Two sheet covers hide the front of a robot's carriage, one at each side. Each needs an outer side wall, which also fixes the cover to the carriage plate.

Datum: back face of the carriage plate; heights from the middle of the beam behind it.

- Plate: 15 thick. Each side edge has M4 threads 7.5 mm in front of the datum, at heights -72 and 177.
- Cover shell: 1.5 mm steel. It runs up from height -93, 92 mm in front of the datum, turns through a 100 mm radius and ends at height 405, 70 mm behind the datum.
- Grease nipples stand 6 mm out past the plate's edges at heights ±72, from 3 to 9 mm behind the datum. They are used with the covers on.
- At one side, cables come in from behind at height 303 and climb over the plate's top, 20 mm behind the datum.

120 a year.

Nothing loads this wall but the cover's own weight and its inertia as the carriage starts and brakes, so it is a flat 1.5 mm DC01 blank, laser-cut, welded to the shell and powder-coated with it. Two plain 4.5 mm holes take the M4 screws. With no sinks or folds, the same blank fits both sides of the carriage.

The front and top follow the shell's outline, including its 100 mm radius. The rear edge is stepped. Up to height 276 it stops 1 mm in front of the plate's back face, so the grease nipples behind that face stay free for the gun. Above 276 the wall runs back to 70 mm behind the plate, as far as the shell's roof. The step lies 27 mm below the level at which the cables come in, so they are hidden from the side all the way over the plate.

The part in FreeCAD (millimetres):

```python
"""Carriage cheek."""

import FreeCAD as App
import Part
from FreeCAD import Vector
import math

DOWN = Vector(0, 0, -1)
CLEAR = {3: 3.4, 4: 4.5, 5: 5.5, 6: 6.6, 8: 9, 10: 11}

SKIN = 1.5
X_PLATE_T = 15
X_RAIL_Z = 72
COVER_FRONT, COVER_BACK, COVER_LOW, COVER_STEP, COVER_TOP, COVER_R = -92, 70, -93, 276, 405, 100
COVER = [(COVER_FRONT, COVER_LOW, 0), (COVER_FRONT, COVER_TOP, COVER_R), (COVER_BACK, COVER_TOP, 0)]
COVER_CHEEK = [*COVER, (COVER_BACK, COVER_STEP, 2), (-1, COVER_STEP, 2), (-1, COVER_LOW, 0)]
COVER_SCREWS = (-X_RAIL_Z, 177)


def bends(points):
    """For each corner: where its arc starts, its middle, where it ends and its radius."""
    out = []
    for k, (x, y, r) in enumerate(points):
        here = Vector(x, y, 0)
        if not r:
            out.append((here, here, here, 0))
            continue
        before, after = points[k - 1], points[(k + 1) % len(points)]
        a = (here - Vector(before[0], before[1], 0)).normalize()
        b = (Vector(after[0], after[1], 0) - here).normalize()
        turn = a.getAngle(b)
        run = r * math.tan(turn / 2)
        middle = here + (b - a).normalize() * (r * (1 / math.cos(turn / 2) - 1))
        out.append((here - a * run, middle, here + b * run, r))
    return out


def outline(points):
    """A face of straight sides and rounded corners."""
    corners = bends(points)
    edges = []
    for before, (start, middle, end, radius) in zip([corners[-1], *corners], corners):
        if (start - before[2]).Length > 1e-6:
            edges.append(Part.LineSegment(before[2], start).toShape())
        if radius:
            edges.append(Part.Arc(start, middle, end).toShape())
    return Part.Face(Part.Wire(edges))


points = COVER_CHEEK
thick = SKIN

part = outline(points).extrude(Vector(0, 0, thick))
holes = [Part.makeCylinder(CLEAR[4] / 2, thick, Vector(-X_PLATE_T / 2, z, thick), DOWN) for z in COVER_SCREWS]

result = part.cut(holes)
Part.show(result)
```
